A cleaning robot shows its state by a small light in its top panel. This piece carries the light from a circuit board to the surface.

1. Depths count down from the outer face. A cover plate reaches to 1.8 mm and has a 3.8 mm hole. The panel under it reaches to 3.8 mm and has a 3.6 mm hole on the same axis.
2. The board's face is at 10.8 mm. Leave at least 2.5 mm over it for the light source.
3. The visible end is level with the outer face. It must not come out upward.
4. It is fitted from below, where 6 mm round the axis is free.
5. It meets fingers, dust and a damp cloth.
6. We need 50,000 a year.

The hole sets the diameter: a 3.5 mm rod in the 3.6 mm hole leaves 0.05 mm all round, so little dust gets in. The rod is 8 mm long. It ends level with the outer face and stops 2.8 mm over the board.

A flange, 5.5 mm across and 1.2 mm thick, bears on the panel's underside. It keeps the rod from coming out upward, sets its height, and gives a ring on which to bond it.

PC passes light and stands knocks and a damp cloth. The piece is injection moulded, with the parting and the gate on the flange's rim, so neither end that passes light carries a gate mark. Below the flange the rod tapers from 3.5 to 3.1 mm, which helps it out of the mould. The top 1 mm tapers by the same amount and leads the rod into the two holes.

CAD program (CadQuery, mm):

```python
"""Light pipe, upright along z. Heights count up: the outer face is at z = 85, the panel's underside at 81.2 and the rod's lower end at 77."""

import cadquery as cq

SEAM = 77
TOP = 85
LIGHT_D = 3.6
PANEL_ROOF = 81.2

r = (LIGHT_D - 0.1) / 2

result = (
    cq.Workplane("XZ")
    .polyline([
        (0, SEAM),
        (r - 0.2, SEAM),
        (r, PANEL_ROOF - 1.2),
        (r + 1, PANEL_ROOF - 1.2),
        (r + 1, PANEL_ROOF),
        (r, PANEL_ROOF),
        (r, TOP - 1),
        (r - 0.2, TOP),
        (0, TOP),
    ])
    .close()
    .revolve(360, (0, 0, 0), (0, 1, 0))
)
```
